- Job: guide and carry the rolling mast carriage of a reach truck along one of its two front legs.
- Each side of the carriage has two rollers, 123 mm in diameter and 37 mm wide, 343 mm apart, their treads 417 to 454 mm from the truck's centre. A small roller in each one's outer face, standing out to 459 mm, guides the carriage sideways.
- Datum: rear edge of the truck's side wall, forward positive. The rear roller's centre starts at -28 mm; the front one's ends at 1165 mm. Roller centres are 120 mm above the floor.
- The leg's end flange begins at 1190 mm. This flange and the wheel box's back plate in front of it have windows for the front roller, whose rim reaches 1227 mm. The inner edge must not enter the 850 mm wide lane between the legs, and a 30 mm wide leg tube stands 477 mm from the truck's centre.
- Loads: 35 kN down from the front roller at full reach, 23 kN up from the rear one; 10.5 kNm of leg bending with the mast in.
- 600 a year, for dusty indoor floors.

Rollers that press both down and up need a flange above and below, so the section is a channel open toward the carriage. I saw it from rolled mast channel in S355, 160 x 52 mm with 18 mm walls. Its 124 mm inside leaves 1 mm over the roller.

The front roller touches the flange over about 26 mm. With 35 kN that makes more than 800 MPa of contact pressure, so thick rolled flanges are needed, and wear remains to be tested. Bending of the leg is easy: 10.5 kNm over the channel's 154 cm³ is 68 MPa, even without the tube's help. The flange under the front roller works harder. The load stands about 21 mm out from the web, and for a long cantilevered plate that makes about 6 x 0.4 x 35,000 N / (18 mm)² = 260 MPa, under the 345 MPa at which S355 of this thickness yields.

The piece is 1250 mm long, from -60 to 1190 mm. Both end positions of the rollers' centres therefore lie on the track, with 32 mm to spare at the rear and 25 mm in front. Depth is exactly the 52 mm between tube and lane. It has no holes; it is welded to its neighbours.

The part in CadQuery (millimetres):

```python
"""Leg track.

z runs forward from the track's rear end, 60 mm behind the rear edge of the side wall.
x is upright, with 0 at the height of the roller centres; y points from the leg tube to the lane.
"""

import cadquery as cq

LEG_END = 1190
TRACK_W = 52
TRACK_H = 160
TRACK_WALL = 18
TRACK_REAR = -60


# A channel with its back on y = 0.
track = (
    cq.Workplane("XY")
    .moveTo(0, 0)
    .lineTo(TRACK_H / 2, 0)
    .lineTo(TRACK_H / 2, TRACK_W)
    .lineTo(TRACK_H / 2 - TRACK_WALL, TRACK_W)
    .lineTo(TRACK_H / 2 - TRACK_WALL, TRACK_WALL)
    .lineTo(0, TRACK_WALL)
    .mirrorY()
    .extrude(LEG_END - TRACK_REAR)
)

result = track
```
